Job: the leg between a drone's hub and its landing skid, one on each side, leaning 21° outwards. 400 a year.

Measure along the leg from the skid's axis. The foot has a 16.2 mm round socket, floor at 8 mm, mouth at 36 mm, with a 3.4 mm cross hole at 26 mm. The hub bracket has a 16.05 mm split seat, mouth at 328 mm, floor at 362 mm, with a 3.1 mm cross hole at 350 mm. Both cross holes run fore and aft, parallel to the skid. They must line up, because they keep the skid straight.

Worst landing: 140 N upwards on one end of the skid, 187 mm fore or aft of the leg. Outdoor use, and every gram flies.

Bending governs. At the bracket's mouth the lean gives 140 × 328 × sin 21° = 16 N·m, and the skid's end adds 26 N·m at right angles, 31 N·m together. A drawn tube of 15.875 mm with a 1 mm wall fits both seats and has a section modulus of 164 mm³, so the stress is 189 MPa. In 6061-T6, which yields near 240 MPa, that would leave little. In 7075-T6 the margin is more than two.

The tube is sawn to 353.5 mm. That is 0.5 mm short of the distance between the seat floors, so the screws set its position and not the saw cut. Two 3.1 mm cross holes, 18 and 342 mm from the lower end, are drilled in one jig to keep them parallel. Both lie inside the seats, away from the free length. Anodising protects the surface.

The part in CadQuery (millimetres):

```python
"""Strut."""

import cadquery as cq

STRUT_D = 15.875
LEG_WALL = 1
STRUT_LOW = 8
STRUT_HIGH = 361.5
TEE_SCREW_Z = 26
STRUT_SCREW_Z, STRUT_SCREW_HOLE = 350, 3.1  # a cross screw clocks the strut in its bracket

strut = (
    cq.Workplane("XY", origin=(0, 0, STRUT_LOW))
    .circle(STRUT_D / 2)
    .circle(STRUT_D / 2 - LEG_WALL)
    .extrude(STRUT_HIGH - STRUT_LOW)
)
screw_holes = (
    cq.Workplane("XZ")
    .pushPoints([(0, z) for z in (TEE_SCREW_Z, STRUT_SCREW_Z)])
    .circle(STRUT_SCREW_HOLE / 2)
    .extrude(STRUT_D, both=True)
)

result = strut.cut(screw_holes)
```
